One shaft carries the drive from a spur gear to both axles of a small four-wheel-drive truck. It turns at up to 5,700 rpm, and 10,000 are made a year.

Datum: the rear axle; the front axle is at 150 mm. Both ends are alike, measured from their own axle.
- Bevel pinions lie from 9.3 to 15.85 mm. Their bores are 3.06 mm, with a flat 1.03 mm from the axis.
- Ball bearings of 3 × 7 × 3 mm lie from 15.9 to 18.9 mm, and locate the shaft endwise.
- A slipping clutch goes on from the rear. Its two plates have 4.1 mm holes, 3.3 mm across flats, and the front plate stops at 40.6 mm. An M4 lock nut, with its front face at 25.8 mm, presses the stack with 34 N through a spring.
- Torque: up to 0.13 N m, all of which one end may have to carry.
- Keep it light.

Everything slides on from the ends, so the shaft steps down outward: 4 mm in the middle, and 3 mm journals 9.5 mm long. The overall length is 131.2 mm. The steps are the bearings' shoulders.

Two flats, 3.2 mm across, run from the rear journal to 40.6 mm. They key the clutch plates, and where they end, the full round stops the front plate. An M4 thread over the first 8.1 mm of the same stretch takes the nut. A flat 1 mm from the axis at each end drives the bevel pinions.

Those ends are the weakest sections. Taken as a 2.5 mm round, one carries 16 × 130 / (π × 2.5³) = 42 MPa in shear, which 7075-T6 bears with ample reserve. The shaft weighs about 4.2 g; steel would weigh 12 g. Bare, between bearings 115 mm apart, it would whirl near 36,000 rpm, far above its speed.

It is cut from drawn 4 mm bar, so only the ends are turned. The thread and the flats follow.

The model, in CadQuery:

```python
"""Centre shaft. z runs forward from the rear axle. Its rear end has an M4 thread and two flats for the slipper."""

import cadquery as cq

WHEELBASE = 150
BEVEL_TOE = 9.3
SHAFT_BEARING = (3, 7, 3)  # 683
SHAFT_BEARING_AT = 15.9
SHAFT_D, SHAFT_FLATS, JOURNAL_FLAT = 4, 3.2, 1
SLIPPER_END = 40.6

BOTH = (-1, 1)
PINION_SEAT = SHAFT_BEARING_AT - 0.05
SHAFT_ENDS = (BEVEL_TOE + 0.1, WHEELBASE - BEVEL_TOE - 0.1)
SHAFT_SHOULDER = SHAFT_BEARING_AT + SHAFT_BEARING[2]

r, journal = SHAFT_D / 2, SHAFT_BEARING[0] / 2
end = [(0, SHAFT_ENDS[0]), (journal - 0.3, SHAFT_ENDS[0]), (journal, SHAFT_ENDS[0] + 0.3), (journal, SHAFT_SHOULDER), (r - 0.2, SHAFT_SHOULDER), (r, SHAFT_SHOULDER + 0.2)]
shaft = (
    cq.Workplane("XZ")
    .polyline(end + [(x, WHEELBASE - z) for x, z in end[::-1]])
    .close()
    .revolve(360, (0, 0), (0, 1))
)
slipper_flats = (
    cq.Workplane("XY")
    .pushPoints([(s * (SHAFT_FLATS / 2 + r), 0) for s in BOTH])
    .rect(SHAFT_D, SHAFT_D)
    .extrude(SLIPPER_END)
)
shaft = shaft.cut(slipper_flats)
for z in (0, WHEELBASE - PINION_SEAT):
    journal_flat = (
        cq.Workplane("XY", origin=(0, 0, z))
        .center(JOURNAL_FLAT + r, 0)
        .rect(SHAFT_D, SHAFT_D)
        .extrude(PINION_SEAT)
    )
    shaft = shaft.cut(journal_flat)

result = shaft
```
